Three sample workpieces stand in a row on a demonstration robot cell, and this part presents them above the deck. It should be white, like the deck, with no fixings in view. Quantity: one.

Take the deck's surface, midway between two steel pins, as the datum, with y along the row.

- The pins are 3 mm thick, stand 6 mm out of the deck, and sit at y = -44 and +44.
- The workpieces are 12 thick along y and stand at y = -32, 0 and 32, each on a flat 30 wide. Each is located by two clear pegs, 3 mm thick and 6 long, at x = -10 and +10; half of each peg goes into your part.
- The tallest workpiece is 19.5 high. The gripper passes 105 above the deck, and at least 60 mm of open view must remain between them.

It carries no load beyond the workpieces and a duster.

A plain bar does this job. It is milled from white acrylic, so it matches the deck without paint and takes acrylic cement.

At 36 wide it supports the full 30 mm flats. At 105 long it runs 14.5 mm past the outer workpieces, which leaves room for the pins beyond them. It is 14 high, so about 71 mm of view stays open under the gripper.

The pin holes come from below, 3.2 across and 6.5 deep. They leave 7.5 mm of material above, and nothing shows on top. Six peg holes from above are also 3.2, with 0.2 of play for cement, and 3.5 deep, so a peg's half never bottoms before the workpiece sits flat.

The upright corners have R2.5, and the top and bottom edges are broken by 0.4.

The part in CadQuery (millimetres):

```python
"""Rail."""

import cadquery as cq

EDGE = 0.4  # broken edges
PIN_HOLE_D = 3.2
RAIL_W, RAIL_L, RAIL_T, RAIL_R = 36, 105, 14, 2.5
RAIL_PIN_PITCH, RAIL_PIN_DEPTH = 88, 6.5
SAMPLE_PITCH = 32
PEG_PITCH = 20
PEG_DEPTH = 3.5
RAIL_PINS = [(0, side * RAIL_PIN_PITCH / 2) for side in (-1, 1)]
PEG_PAIR = [side * PEG_PITCH / 2 for side in (-1, 1)]
RAIL_PEGS = [(x, row * SAMPLE_PITCH) for row in (-1, 0, 1) for x in PEG_PAIR]

pin_holes = (
    cq.Workplane("XY")
    .pushPoints(RAIL_PINS)
    .circle(PIN_HOLE_D / 2)
    .extrude(RAIL_PIN_DEPTH)
)

rail = (
    cq.Workplane("XY")
    .rect(RAIL_W, RAIL_L)
    .extrude(RAIL_T)
    .edges("|Z")
    .fillet(RAIL_R)
    .faces("|Z")
    .edges()
    .chamfer(EDGE)
    .cut(pin_holes)
    .faces(">Z")
    .workplane(origin=(0, 0, RAIL_T))
    .pushPoints(RAIL_PEGS)
    .hole(PIN_HOLE_D, PEG_DEPTH)
)

result = rail
```
